The cargo door of a delivery robot has a curved outer skin, 380 mm wide, and needs an inner structure that stiffens it, seals the bay and takes the fittings. With the gasket's contact plane and the door's middle as datum, the 8 mm wide gasket runs round a rectangle of 334 × 540 mm outside and pushes back with 55 N; the skin's inner face has a radius of 1,097 mm and its crest lies 47 mm behind that plane. Pivot plates seat above and below on faces 557 mm apart, the lower one 5 mm below the gasket's lower edge, by M4 screws at x = 95 and 128 mm, 17 mm behind the plane, and a striker does so above at x = -135 and -45; a stay's M6 thread is wanted in the top at x = 40, 17 mm behind the plane, and a 10 × 14 mm bolt enters there at x = -90, 16 mm behind it. An 8 mm ABS rib, cemented into the skin, lies against the inside of each end, and its M4 inserts take the screws; the lower rib has two more screws of its own, at the striker's x. Staff pull it open at one edge all day, so it must not twist; 200 a year.

An open tray twists easily, and a closed box does not. The pan is therefore folded toward the skin on all four sides, and two 14 mm lips along its upright edges follow the skin's curve. Foam tape joins lips and skin, which closes the section.

In 1.5 mm aluminium 5052-H32 the pan stays light on its pivots. Without its lips it is 344 mm wide and 557 mm tall, so its flat face reaches at least 2 mm past the gasket on every side before the bends begin.

The top and bottom flanges are 29 mm deep and carry the pivot plates and the striker through 4.5 mm holes. The top one also has an 8.7 mm hole for an M6 clinch nut, and a 14 × 15 mm window that gives the bolt play. The corners stay open, so the blank is laser-cut and bent without welding.

The model, in FreeCAD:

```python
"""Door pan, drawn in its place on the robot: z is up and +y points to the skin.

The gasket's contact plane is y = 175, the door's middle x = 0, and the end faces lie at z = 494 and 1051.
"""

import math
import FreeCAD as App
import Part
from FreeCAD import Vector

WALL = 3  # formed covers, after drawing
FACE_R = 1100
BACK_Y = 225
POST = 30
POST_Y = 155
POST_TOP = 1059
DECK_T = 3  # tray, deck and top frame
DECK_Z = 485
DECK_TOP = DECK_Z + DECK_T
REAR = POST_Y + POST / 2  # rear face of the posts
FRAME_T = 1.5
DOOR_GAP = 3.5
LEAF_T, PAN_T, PAN_HALF, PAN_DEEP, PAN_LIP = 5, 1.5, 172, 29, 14
TAPE_T = 1.1
PAN_Y = REAR + FRAME_T + DOOR_GAP
DOOR_PLAY = 2
PAN_Z = (DECK_TOP + 1 + LEAF_T, POST_TOP - 1 - DOOR_PLAY - LEAF_T)
DOOR_SCREW_X, DOOR_SCREW_Y = (-135, -45, 95, 128), 192
STAY_POST = (40, DOOR_SCREW_Y)
LATCH_AT = (-90, 191)
BOLT = (10, 14)
Z = Vector(0, 0, 1)


def outline(points, radii):
    """A polygon, with its corners rounded; a radius of 0 leaves a corner sharp."""
    corners = []
    for k, (p, radius) in enumerate(zip(points, radii)):
        if not radius:
            corners.append((p, None, p))
            continue
        u = (points[k - 1] - p).normalize()
        v = (points[(k + 1) % len(points)] - p).normalize()
        half = u.getAngle(v) / 2
        reach = radius / math.tan(half)
        middle = p + (u + v).normalize() * (radius / math.sin(half) - radius)
        corners.append((p + u * reach, middle, p + v * reach))
    edges = []
    for (start, middle, end), following in zip(corners, corners[1:] + corners[:1]):
        if middle is not None:
            edges.append(Part.Arc(start, middle, end).toShape())
        edges.append(Part.LineSegment(end, following[0]).toShape())
    return Part.Face(Part.Wire(edges))


def holes(diameter, points, z, depth):
    """Round holes, to cut upwards from z."""
    return [Part.makeCylinder(diameter / 2, depth, Vector(x, y, z)) for x, y in points]


def bent(points, thickness, radius):
    """The section of a bent sheet: points run along one face, and the metal lies to their left."""
    line = [Vector(x, y, 0) for x, y in points]
    ways = [(b - a).normalize() for a, b in zip(line, line[1:])]
    lefts = [Z.cross(w) for w in ways]
    other = [p + (a + b) * (thickness / (1 + a.dot(b))) for p, a, b in zip(line, lefts[:1] + lefts, lefts + lefts[-1:])]
    line_radii, other_radii = [0] * len(line), [0] * len(line)
    for k in range(1, len(line) - 1):
        inner, outer = (other_radii, line_radii) if ways[k - 1].cross(ways[k]).z > 0 else (line_radii, other_radii)
        inner[k] = radius
        outer[k] = radius + thickness
    return outline(line + other[::-1], line_radii + other_radii[::-1])


DOOR_SCREWS = [(x, DOOR_SCREW_Y) for x in DOOR_SCREW_X]


def bolt_hole(z, depth):
    x, y = LATCH_AT[0], LATCH_AT[1] + 0.4
    dx, dy = (BOLT[0] + 4) / 2, (BOLT[1] + 1) / 2
    points = [Vector(x - dx, y - dy, z), Vector(x + dx, y - dy, z), Vector(x + dx, y + dy, z), Vector(x - dx, y + dy, z)]
    return outline(points, [1] * 4).extrude(Vector(0, 0, depth))


def behind_skin(x, gap):
    """The point that lies gap behind the door's skin."""
    return Vector(x, BACK_Y - FACE_R + math.sqrt((FACE_R - WALL - gap) ** 2 - x**2), 0)


LIP = [behind_skin(x, TAPE_T + PAN_T) for x in (PAN_HALF, PAN_HALF + PAN_LIP)]
CLINCH_M6 = 8.7


def make_door_pan():
    """Its lips are taped to the skin, which closes the section against twist."""
    low, high = PAN_Z
    wall = [(PAN_HALF, PAN_Y), *[(p.x, p.y) for p in LIP]]

    # section in the YZ plane: its x runs along y, its y along z
    ends = bent([(PAN_Y + PAN_DEEP, high), (PAN_Y, high), (PAN_Y, low), (PAN_Y + PAN_DEEP, low)], PAN_T, PAN_T)
    ends.Placement = App.Placement(Vector(-PAN_HALF + 5, 0, 0), App.Rotation(Vector(1, 1, 1), 120))
    ends = ends.extrude(Vector(2 * PAN_HALF - 10, 0, 0))

    sides = bent([(-x, y) for x, y in reversed(wall)] + wall, PAN_T, PAN_T)
    sides.translate(Vector(0, 0, low + 5))
    sides = sides.extrude(Vector(0, 0, high - low - 10))

    pan = ends.fuse(sides).removeSplitter()
    cuts = holes(4.5, DOOR_SCREWS, low, high - low)
    cuts += holes(CLINCH_M6, [STAY_POST], high - PAN_T, PAN_T)
    cuts.append(bolt_hole(high - PAN_T, PAN_T))
    return pan.cut(cuts).removeSplitter()


result = make_door_pan()
Part.show(result)
```
